This is the sealing surface of a sliding spool that switches air between five ports. Air rushing through a port must not lift any of it. Sizes are in mm, from the middle and alike on both sides.

- Metal core: 8.4 across from 8.3 to 13.7 and from 24.4 to 26.3, and 5.2 across between. From 26.3 outward a bare metal land of 10.85 follows.
- Bore: 11 across. Measured from the body's middle, its ports take up 0 to 3.7 (supply), 7.3 to 14.7 (outlet) and 16.3 to 22.2 (exhaust). The full bore ends at 28.3.
- The spool rests 2.5 to either side of the body's middle. There it joins supply to one outlet and the other outlet to its exhaust.
- No exhaust air may reach the pistons at the ends.
- The air feeds tubes of 6.5 bore.
- Greased once, 2 to 7 bar, 5 to 50 °C.
- 70,000 a year.

Loose rings could be sucked out of their grooves as they cross a port. I cure one continuous nitrile skin onto the core, so the lips have no edge for air to get under. It wraps the metal's shoulders and is 0.9 mm thick.

Six lips do the sealing. They taper from 1.4 mm wide at the root to 0.4 at the crest, and stand 11.3 mm across, a squeeze of 0.15 mm a side. The narrow crest keeps friction down.

Their places follow from the ports. The lip at 9.25 mm comes to rest at 6.75, between supply and outlet. The one at 12.75 comes to rest at 15.25, between outlet and exhaust. Each then has its centre 0.55 mm from the outlet's edge. The end lip at 25.3 moves from 22.8 to 27.8 and never leaves the full bore, so it always shuts the exhaust off from the piston.

Between lands the skin is 7 mm across. That leaves 57 mm² round it, against 33 in the tube.

CAD program (build123d, mm):

```python
"""Spool seal. Cured on the spool, so that no port can lift a lip; the end lips keep the exhaust's pressure off the pistons."""

from build123d import *

PORT_PITCH = 11
BORE = 11
STEM_D = 7
LAND_D, LAND_L, SEAL_GAP, SKIN, LIP, SQUEEZE = 10.2, 7.2, 3.5, 0.9, (1.4, 0.4), 0.15            # rubber bonded on the spool
END_SEAL = 25.3
Z = Vector(0, 0, 1)
ADD = Mode.ADD


def turned(profile, at=(0, 0, 0), way=Z, mode=ADD):
    """A profile of (diameter, height) revolved about an axis."""
    face = Face(Wire.make_polygon([(d / 2, 0, h) for d, h in profile]))
    add(Plane(at, z_dir=way) * Solid.revolve(face, 360, Axis.Z), mode=mode)


WAISTS, RUBBER_END = [(LAND_L / 2 - PORT_PITCH, PORT_PITCH - LAND_L / 2), (PORT_PITCH + LAND_L / 2, END_SEAL - 1.8)], END_SEAL + 1


def lands(under=0, lips=()):
    """Profile from the spool's middle to the rubber's end: the rubber's outside, or the metal under it."""
    stem, land, crest = STEM_D - 2 * under, LAND_D - 2 * under, BORE + 2 * SQUEEZE
    steps = [(WAISTS[0][1] + under, stem, land), (WAISTS[1][0] - under, land, stem), (WAISTS[1][1] + under, stem, land)]
    points = [(d, y) for y, *ds in steps for d in ds] + [(land, RUBBER_END)]
    points += [(d, y + s * w / 2) for y in lips for s in (-1, 1) for d, w in zip((land, crest), LIP)]
    return sorted(points, key=lambda point: point[1])


def whole(half):
    return [(d, -y) for d, y in half[::-1]] + half


profile = whole(lands(0, (PORT_PITCH - SEAL_GAP / 2, PORT_PITCH + SEAL_GAP / 2, END_SEAL))) + whole(lands(SKIN))[::-1]

with BuildPart() as p:
    turned(profile)

result = p.part
```
